An upright shaft for the hinges of a worn support arm, where every gram counts. There are ten in each product, so 1,000 a year.

The datum is the top face of the upper lug. Two lugs, each 5 mm thick with a 10 mm hole, hold the shaft; the lower one's underside is 136 mm below the datum. In eight of the ten hinges a link turns between them on two plain bushes of 10 mm bore and 7 mm length, centred 6 mm inside the lugs' middles. In the worst of these each bush pushes sideways with 925 N, in opposite directions. In the other two, a cuff tips the shaft with 12 N m, 29 mm below its middle.

The shaft must not turn in the lugs. For that, a 3 mm pin stands 1.5 mm out of the upper lug, 8 mm from the axis. The shaft goes in from above and must come out again for service. Expect sweat, rain and grit.

Bushes wear a soft or rusty shaft, so I use stainless 420: turned with grinding stock, hardened to about 50 HRC and ground to 9.97 mm.

The bending is small. Where a link turns, each bush lies close to its lug: 925 N × 6 mm = 5.6 N m. A cuff bends its shaft with about 8 N m. That allows an 8 mm bore right through. The tube that remains bears at most about 140 MPa, and the bore saves some 55 g a shaft, or more than half a kilogram in the product. It is drilled from both ends.

A flange 16 mm across and 1.5 mm thick rests on the upper lug. A notch in it, 3.1 mm wide, fits over the 3 mm pin and stops the shaft from turning. Below the lower lug, a groove 9.6 mm across and 1.1 mm wide takes a standard 10 mm circlip. It begins 136.1 mm below the flange, so the clip goes on freely. Chamfers of 0.4 mm lead the shaft in.

The model, in build123d:

```python
"""Hinge shaft. The flange's underside is at z = 0."""

from build123d import *

LEAD_IN = 0.4  # chamfer at the shaft's lower end and the flange's upper rim
SPAN = 120  # with EAR_R more at each end, the height over both lugs
EAR_R = 8
BLOCK_H = SPAN + 2 * EAR_R
HINGE_BUSH = (10, 12, 7, 18, 1)
SHAFT_D, SHAFT_FIT, SHAFT_BORE = HINGE_BUSH[0], 0.03, 8
SHAFT_FLANGE, SHAFT_FLANGE_T, SHAFT_END = 16, 1.5, 3
CLOCK_PIN = 3
CLOCK_NOTCH = 3.1
CLIP_GROOVE = 9.6
CLIP_SLOT = 1.1
CLIP_Z = -BLOCK_H - 0.1  # the groove's upper flank, from the shaft's flange
UP, DOWN = (Align.CENTER, Align.CENTER, Align.MIN), (Align.CENTER, Align.CENTER, Align.MAX)


def ring(bore, outside, height):
    with BuildPart() as part:
        Cylinder(outside / 2, height, align=UP)
        Hole(bore / 2)
    return part.part


with BuildPart() as shaft:
    Cylinder((SHAFT_D - SHAFT_FIT) / 2, BLOCK_H + SHAFT_END, align=DOWN)
    Cylinder(SHAFT_FLANGE / 2, SHAFT_FLANGE_T, align=UP)
    chamfer(shaft.edges().group_by(Axis.Z)[0] + shaft.edges().group_by(Axis.Z)[-1], LEAD_IN)
    add(Pos(0, 0, CLIP_Z - CLIP_SLOT) * ring(CLIP_GROOVE, SHAFT_FLANGE, CLIP_SLOT), mode=Mode.SUBTRACT)
    Hole(SHAFT_BORE / 2)
    with BuildSketch(), Locations((-SHAFT_FLANGE / 2 - CLOCK_PIN, 0)):
        SlotCenterToCenter(2 * CLOCK_PIN, CLOCK_NOTCH)
    extrude(amount=SHAFT_FLANGE_T, mode=Mode.SUBTRACT)

result = shaft.part
```
